A toy quadcopter holds its height by a small pressure sensor on its circuit board. Four propellers blow around the body, and each gust that reaches the sensor's port looks like a change of height. We need something over the port that calms the air.

- Sensor: 2.5 x 2 mm, its top 0.95 mm above the board.
- Port: a 0.3 mm hole in the top, 0.7 mm off centre along the long side and 0.4 mm along the short one.
- Slow pressure changes must pass freely, and nothing may get into the port.
- It stays put through 2 m falls and is placed by hand.
- 200,000 a year, for a very cheap toy.

Air has to pass slowly but not in gusts, which is what open-cell foam does. I blank it on a steel-rule die from plain strip. Strip with an adhesive back would seal the very face that lies on the port, so one dot of glue beside the hole holds the piece instead.

It is 4 x 4 mm, which overhangs the sensor by 0.75 mm at its ends and 1 mm at its sides. The port is off centre, but still has 1.15 mm of foam between it and the nearest edge. The square shape means that it can go on any way round. Thickness is 2 mm, so air from above also crosses a fair depth of foam, and fingers or tweezers can hold it. The corners have a 0.6 mm radius.

CAD program (FreeCAD, mm):

```python
"""Barometer foam."""

import FreeCAD as App
import Part
from FreeCAD import Vector

FOAM_SIZE = (4, 4, 2)
FOAM_CORNER_R = 0.6
size = FOAM_SIZE

foam = Part.makeBox(*size, Vector(-size[0] / 2, -size[1] / 2, 0))
corners = [
    e for e in foam.Edges
    if abs(e.Vertexes[0].Z - e.Vertexes[1].Z) > size[2] / 2
]
result = foam.makeFillet(FOAM_CORNER_R, corners)

Part.show(result)
```
